Guide shaft for a gripper jaw. It is fixed in its jaw and slides through the gripper's body.

Take the jaw's inner face as zero, with the jaw shut. Behind zero, the jaw has a 14 mm bore, 20 mm deep, then a 5.5 mm wall with a hole for an M6 countersunk screw, 20 mm long. Ahead of zero, the body is 175 mm long, with a 14 mm bush, 22 mm long, at each end. Beyond it the shaft passes a 15.5 mm hole in the opposite jaw, 25.5 mm thick. A finger covers that jaw's far side and must not be touched.

The jaw opens 28 mm; keep most of the far bush engaged. Gripping bends the shaft with 18.6 N m. It must not loosen in its jaw. Oil mist, 40 a year.

The shaft must run freely in two bushes yet sit tight in the jaw, so it has two diameters. It is turned and ground from 42CrMo4.

The running part is 13.94 mm, 0.06 mm under the bushes. The seat is 14.04 mm, pressed 0.04 mm tight. The first 4 mm stay at the running size and guide the shaft straight before pressing begins. An M6 thread in the end takes the screw that backs the press fit.

At 219.5 mm long, it ends 1 mm short of the finger when shut. With the jaw open 28 mm, 18 mm of the far bush is still engaged.

Bending stress is 18,600 / (π × 13.94³ / 32) = 70 MPa. Stiffness matters more: between bush centres 153 mm apart, the shaft slopes by about 0.0024 rad at the near bush.

CAD program (CadQuery, mm):

```python
"""Jaw shaft. Its end in the jaw is z = 0 and it points along +z into the body; the jaw's inner face, the brief's zero, is z = 20."""

import math
import cadquery as cq

LEAD = 0.5  # lead-in of seats, spigots and shaft ends
GUIDE_RUN = 0.06  # ground off a shaft or rod that runs in a bush
GRIPPER_L = 175
JAW_SHAFT_D = 14
JAW_SHAFT_SEAT = 20
JAW_SHAFT_TIGHT = 0.04
JAW_SHAFT_PILOT = 5
JAW_T = 25.5
JAW_SHAFT_L = JAW_SHAFT_SEAT + GRIPPER_L + JAW_T - 1
POINT = math.tan(math.radians(20))  # a 140 degree drill's point, per mm of radius


def turned(contour):
    """A solid turned about z, from the (diameter, z) of its contour."""
    points = [(0, contour[0][1]), *[(d / 2, z) for d, z in contour], (0, contour[-1][1])]
    return cq.Workplane("XZ").polyline(points).close().revolve(360, (0, 0, 0), (0, 1, 0))


RUNNING_D, SEATED_D = JAW_SHAFT_D - GUIDE_RUN, JAW_SHAFT_D + JAW_SHAFT_TIGHT
JAW_SHAFT = [
    (RUNNING_D - 2 * LEAD, 0), (RUNNING_D, LEAD), (RUNNING_D, JAW_SHAFT_PILOT - 1), (SEATED_D, JAW_SHAFT_PILOT), (SEATED_D, JAW_SHAFT_SEAT - LEAD),
    (RUNNING_D, JAW_SHAFT_SEAT + LEAD), (RUNNING_D, JAW_SHAFT_L - LEAD), (RUNNING_D - 2 * LEAD, JAW_SHAFT_L)]

# M6 tapped hole in the jaw end
TAP_D, TAP_DEPTH, TAP_PITCH = 6, 17, 1
TAP_CORE = TAP_D - TAP_PITCH  # the drill that goes before the tap
TAP_DRILLED = TAP_DEPTH + 2.5 * TAP_PITCH

tapped_hole = (
    cq.Workplane("XZ")
    .polyline([
        (0, 0), (TAP_D / 2, 0), (TAP_D / 2, TAP_DEPTH),
        (TAP_CORE / 2, TAP_DRILLED - 0.1), (TAP_CORE / 2, TAP_DRILLED),
        (0, TAP_DRILLED + TAP_CORE / 2 * POINT)])
    .close()
    .revolve(360, (0, 0, 0), (0, 1, 0))
)

result = turned(JAW_SHAFT).cut(tapped_hole)
```
